Filling for a quilted heat shield on the glass of a vacuum oven's door. Heights are from the glass.

Neighbours:
- Back cloth, up to height 1. Its edge is turned up and leaves 400 × 332 inside; at the corners its inner faces lie 26 from centres that are 27 in from both sides.
- Face cloth, its underside at height 18, drawn down to 15 at each stitch of the quilting.

Demands:
- The face sees 480 °C while the glass should stay under 250 °C.
- Works in vacuum beside clean samples: no smoke, no binder, no loose dust.
- Baked for 2 hours at 550 °C once sewn in.
- A needle and thread must pass through it, and it must keep its thickness when stitched.

300 are needed a year.

Bonded fibre board insulates as well, but its binder would smoke in the first bake, and a needle breaks it. Needled silica felt is held together by its own fibres, so there is nothing to burn out, and thread passes through it.

It is 15 thick and fills the cushion from height 1 to 16. The stitches draw the face down to 15, so they press 1 mm into the felt and hold it in place, while the cloth between them stays full. Thicker felt would insulate more but leave the quilting no depth.

The outline is the full 400 × 332 that the back's edge leaves, so no bare strip is left round the rim. The corner radius is 35. With 27 it would run into the folded cloth; 35 keeps about 2.4 mm clear on the diagonal, and 0.9 mm at the folds on either side of it.

Laser-cut from flat felt, it needs no tool at 300 a year. That the glass stays under 250 °C is still to be measured.

CAD program (build123d, mm):

```python
"""Pad core."""

from build123d import *

PAD_W = 406
PAD_H = 338
PAD_R = 30
CLOTH = 1
FELT_T = 15
PAD_SEAM = 10
ACROSS = {"X": (Plane.YZ, Vector(1, 0, 0)), "Y": (Plane.XZ, Vector(0, 1, 0)), "Z": (Plane.XY, Vector(0, 0, 1))}
ORIGIN = ((0, 0),)


def prism(axis, sketch, start, end, mode=Mode.ADD):
    """Extrudes a sketch along an axis; its two coordinates are the other axes, in the order x, y, z."""
    plane, way = ACROSS[axis]
    extrude(Pos(way * start) * (plane * sketch), amount=end - start, dir=way, mode=mode)


def rects(w, h, places=ORIGIN, r=0):
    with BuildSketch() as s:
        with Locations(*places):
            RectangleRounded(w, h, r) if r else Rectangle(w, h)
    return s.sketch


inset = 3 * CLOTH
with BuildPart() as p:
    prism("Z", rects(PAD_W - 2 * inset, PAD_H - 2 * inset, r=PAD_R + PAD_SEAM / 2), CLOTH, CLOTH + FELT_T)

result = p.part
```
